When a holding brake loses power, six springs of 19.6 N each, at radius 22 mm and every 60 degrees from 0, push this piece off the magnet and onto a friction ring 34 to 38 mm across. From the magnet's pole faces (13 to 25 mm and 37.5 to 50 mm across), the friction ring lies 3 mm in front, and the piece must travel 0.2 mm between the two. Three 4.5 mm spacers at radius 22 mm, at 30, 150 and 270 degrees, guide it and take its 0.9 N m with under half a degree of play; a 12 mm shaft turns in its middle, leads pass at 90 degrees beyond radius 22 mm and within 3 mm of the centre line, and the housing is 51.4 mm across inside. The yearly number is 50,000.

The piece carries magnetic flux between the two poles and has to be flat to a few hundredths of a millimetre, since it travels only 0.2 mm. Low-carbon steel DC01 is soft enough magnetically and can be blanked in one stroke.

Of the 3 mm available, 0.2 mm is travel, so it is 2.8 mm thick. Both faces are ground, since thickness and flatness set the gap directly.

A diameter of 49 mm covers nearly all of the outer pole and stays 1.2 mm clear of the housing. The 13.4 mm bore clears the shaft by 0.7 mm. Three slots, 4.65 mm wide, fit round the spacers with 0.15 mm of play: 0.15 / 22 is 0.4 degree. They are open at the rim, so no thin bridge is left outside the spacers. A notch 7 mm wide, down to radius 21 mm, lets the leads through. Its outer corners are rounded by 1 mm.

CAD program (build123d, mm):

```python
"""Armature. z = 0 is its face toward the friction ring, 3 mm in front of the magnet's pole faces while the brake holds; Z points to the magnet."""

from build123d import *

ARMATURE_T = 2.8
ARMATURE_D = 49
ARMATURE_BORE = 13.4
BRAKE_CIRCLE_R = 22
SPACER_ANGLE = 30
SPACER_D, SPACER_PLAY = 4.5, 0.15
SLOT_W = 7
NOTCH_ROOT = 21


def sharp_corners(sketch):
    edges = sketch.edges()
    tangents = lambda v: [e.tangent_at(t) for e in edges for t in (0, 1) if (e.position_at(t) - Vector(v)).length < 1e-4]
    return [v for v in sketch.vertices() if abs(Vector.dot(*tangents(v))) < 0.99]


def lead_notch(root):
    with BuildSketch() as notch:
        with Locations((0, root)):
            RectangleRounded(SLOT_W, 12, 1.5, align=(Align.CENTER, Align.MIN))
    return notch.sketch


def armature_outline():
    with BuildSketch() as outline:
        Circle(ARMATURE_D / 2)
        with PolarLocations(BRAKE_CIRCLE_R + 3, 3, SPACER_ANGLE):
            SlotCenterToCenter(6, SPACER_D + SPACER_PLAY, mode=Mode.SUBTRACT)
        add(lead_notch(NOTCH_ROOT), mode=Mode.SUBTRACT)
        fillet(sharp_corners(outline.sketch), 1)
    return outline.sketch


with BuildPart() as armature:
    extrude(armature_outline(), amount=ARMATURE_T)
    Hole(ARMATURE_BORE / 2)

result = armature.part
```
